Each crank in a robot reducer runs between two taper roller bearings, which need about 0.5 kN of preload. This ring sets it.

- Lies in a 27.98 mm bore, between the back of a bearing cup and a bore circlip (DIN 472, 28 × 1.2)
- Cup's back face: 21.7 to 27.4 mm across
- Gap between cup and circlip: 1 mm nominal, measured on every unit
- A crank end, 10 mm across, turns inside it
- Axial load up to 2.7 kN in an emergency stop, preload included
- Does not rotate; greased
- 3,000 a year

The ring is nothing but an adjustable thickness, so it should be easy to grind and easy to swap. It is parted off C45 tube and ground on its faces to the gap measured on that crank, 1 mm nominal. The gap is measured while 0.5 kN presses the cup onto its rollers: a ring ground to the slack gap would give no preload.

Hardening isn't needed. With a 23 mm bore and its edge broken, it bears on the cup between 23.2 and 27.4 mm, about 167 mm², so 2.7 kN makes only 16 MPa. That bore also stands 6.5 mm clear of the turning crank end.

The outside is 27.9 mm, which leaves 0.08 mm of play in the seat: it drops in by hand yet stays centred. The edges are broken by 0.1 mm after grinding. Left sharp, they would keep a burr from parting and grinding that would hold the ring off the cup and upset the preload.

CAD program (FreeCAD, mm):

```python
"""Crank spacer. Ground to the measured stack: it sets a crank's preload, 0.5 kN."""

import FreeCAD as App
import Part
from FreeCAD import Vector

TAPER_OD = 28
SPACER_PLAY = 0.1
CRANK_SPACER_BORE, CRANK_SPACER_T = 23, 1

bore = CRANK_SPACER_BORE
outside = TAPER_OD - SPACER_PLAY
width = CRANK_SPACER_T
edge = 0.1  # broken after grinding: a burr would hold the ring off the cup

ring = Part.makeCylinder(outside / 2, width).cut(Part.makeCylinder(bore / 2, width))
rims = [e for e in ring.Edges if isinstance(e.Curve, Part.Circle)]

result = ring.makeChamfer(edge, rims)
Part.show(result)
```
